A short link pushes and pulls the tool hitch of a demolition robot. Its ends are two steel sleeves with parallel axes 205 mm apart, one 82 mm in diameter and 122 mm long, the other 76 mm and 146 mm long. I want you to design the side wall that joins them; the link has two, one on each side of its middle.

Two flat strips, 96 mm wide and 6 mm thick, will then close the link above and below. They too are welded to the sleeves, so they have to meet them well inside the smaller diameter.

The link sees up to 57 kN, along its length and in both directions. It works in the open, in wet dust. We need 300 walls a year.

The force runs straight from sleeve to sleeve, so the wall is a flat plate that butts on both. I make it 50 mm deep and 10 mm thick in S355. The two walls alone give 1,000 mm², or 57 MPa at 57 kN, before the strips help.

The ends are hollow arcs of 82.4 and 76.4 mm diameter, 0.4 mm over the sleeves. They centre the plate on the sleeves, and give a curved weld longer than a straight end would. They don't set the distance: pushed home, the sleeves stand 204.6 mm apart, and nothing keeps them from moving outward. So a jig with two pins has to hold the axes parallel and 205 mm apart for welding. Laser cutting makes the arcs at no extra cost.

With 50 mm of depth the strips lie 25 mm off the link's centre line. They meet the 76 mm sleeve inside its 38 mm radius, where there is still room for a fillet.

CAD program (CadQuery, mm):

```python
"""Link cheek."""

import cadquery as cq

WELD_PLAY = 0.4  # on the diameter of a boss in its plate
BOOM_T = 10
LINK_L, LINK_HEAD, LINK_FOOT, LINK_BAR = 205, (82, 122), (76, 146), (96, 25)  # bosses: diameter, width

plate = (
    cq.Workplane("XY")
    .box(LINK_L, 2 * LINK_BAR[1], BOOM_T, centered=(False, True, False))
    .pushPoints([(0, 0)])
    .circle((LINK_HEAD[0] + WELD_PLAY) / 2)
    .extrude(BOOM_T, combine="cut")
    .pushPoints([(LINK_L, 0)])
    .circle((LINK_FOOT[0] + WELD_PLAY) / 2)
    .extrude(BOOM_T, combine="cut")
)

result = plate
```
